A robot arm's first joint needs a rigid stand between its steel seat and its turning shoulder. Heights count from the seat, along the joint's axis. The seat is 12 mm thick and has six 9 mm holes on an 88 mm circle from 0°, two 6.1 mm dowel holes on the same circle at 90° and 270°, and a 54 mm cable opening.

At the top the stand receives the joint's fixed flange: a rim of 111.92 mm diameter from 130 to 139, with sixteen radial M3 threads at 134.5, the first at 11.25°. A 4 mm radial dowel at 0°, also at 134.5, stands out to radius 60.5. A rubber band 9 mm wide and 1 thick must cover the screws flush. The shoulder, 124 mm across, turns above 140. A cover with a 130 mm hole surrounds the stand.

It bears 157 N m of twist and up to 180 N m of tilt. It is visible indoors and wiped daily. We build 200 a year.

The seat and the flange set both ends, so the choices lie between them. I turn it from thick 6061 tube, which brings both bores and the outside true to one axis, and needs no pattern.

The outside is 124 mm, to match the shoulder and pass the cover with 3 mm all round. Even the 5 mm rim at the top sees only 180,000 / (π x 58² x 5) = 3 MPa, about 4 between its holes, and less below, so the 8 mm wall is there for stiffness.

The floor is 16 mm thick, tapped M8 right through. M8 x 25 screws from below pass the 12 mm seat and grip 13 mm. Tilt pulls the worst one with 4 x 180 / (6 x 0.088) = 1.4 kN. A 64 mm hole lets the cables down.

On top, a 112 mm bore takes the rim against a 2 mm shoulder. A notch 7 mm deep slides over the dowel, so the sixteen countersunk holes meet their threads. The outside steps in by 1 mm there for the band.

CAD program (OpenSCAD, mm):

```openscad
// Foot. The seat is at z = -140; z = 0 is where the shoulder begins, 140 above the seat.

$fn = 96;

TIGHT = 0.02;
PIN_PLAY = 0.1;
EDGE = 0.5;  // lead-in on turned and bored edges
CLEAR_3 = 3.4;
SEAM = 1;  // running gap between two links
RIM = 9;
BAND = 1;
SEAM_SINK = 0.3;
SEAM_HEAD = 6.72;
SEAM_DOWEL = 4;
SEAM_NOTCH = 7;

barrel = 124;
spigot = barrel - 12;
seam_screws = 16;

FOOT = 140;
FOOT_BORE = 64;
FOOT_THICK = 16;
FOOT_CIRCLE = 88;

eps = 0.01;

// Half section (r, z) of a round piece, counterclockwise. Outer corners are broken.
function profile(sharp, edge = EDGE) = [
    for (k = [0 : len(sharp) - 1])
        let (
            n = len(sharp),
            here = sharp[k],
            back = sharp[(k + n - 1) % n] - here,
            on = sharp[(k + 1) % n] - here,
            size = min(edge, round(3 * min(norm(back), norm(on))) / 10)
        )
        each cross(on, back) > 0
            ? [here + back / norm(back) * size, here + on / norm(on) * size]
            : [here]
];

// Places the children on a circle about z.
module circle_of(diameter, count, start = 0) {
    for (k = [0 : count - 1])
        rotate([0, 0, start + 360 * k / count])
            translate([diameter / 2, 0, 0])
                children();
}

// A hole through the foot's floor.
module floor_hole(d) {
    translate([0, 0, -FOOT - eps])
        cylinder(d = d, h = FOOT_THICK + 2 * eps);
}

// A countersunk hole along -z.
module countersink_hole(r, sink_r, depth) {
    translate([0, 0, -depth])
        cylinder(r = r, h = depth);
    translate([0, 0, -sink_r])
        cylinder(r1 = 0, r2 = sink_r, h = sink_r);
}

// The holes for the screws under a band, and the notch that clocks the link so that they meet their threads.
module drill_seam() {
    circle_of(barrel - 2 * (BAND + SEAM_SINK - 1), seam_screws, 180 / seam_screws)
        translate([0, 0, -SEAM - RIM / 2])
            rotate([0, 90, 0])
                countersink_hole(CLEAR_3 / 2, SEAM_HEAD / 2 + 1, 8);

    // From and to what radius the notch for the flange's dowel is cut, and its width.
    inner = spigot / 2 - 3;
    outer = barrel / 2 + 2;
    width = SEAM_DOWEL + PIN_PLAY / 2;
    translate([inner, -width / 2, -SEAM - SEAM_NOTCH])
        cube([outer - inner, width, SEAM_NOTCH + eps]);
}

module foot_profile() {
    polygon(profile([
        [barrel / 2, -FOOT],
        [barrel / 2, -SEAM - RIM],
        [barrel / 2 - BAND, -SEAM - RIM],
        [barrel / 2 - BAND, -SEAM],
        [spigot / 2, -SEAM],
        [spigot / 2, -SEAM - RIM],
        [spigot / 2 - 2, -SEAM - RIM],
        [spigot / 2 - 2, FOOT_THICK - FOOT],
        [FOOT_BORE / 2, FOOT_THICK - FOOT],
        [FOOT_BORE / 2, -FOOT]
    ]));
}

module foot() {
    difference() {
        rotate_extrude($fn = 192)
            foot_profile();
        circle_of(FOOT_CIRCLE, 6)
            floor_hole(8);  // tap
        circle_of(FOOT_CIRCLE, 2, 90)
            floor_hole(6 - TIGHT);  // ream
        drill_seam();
    }
}

foot();
```
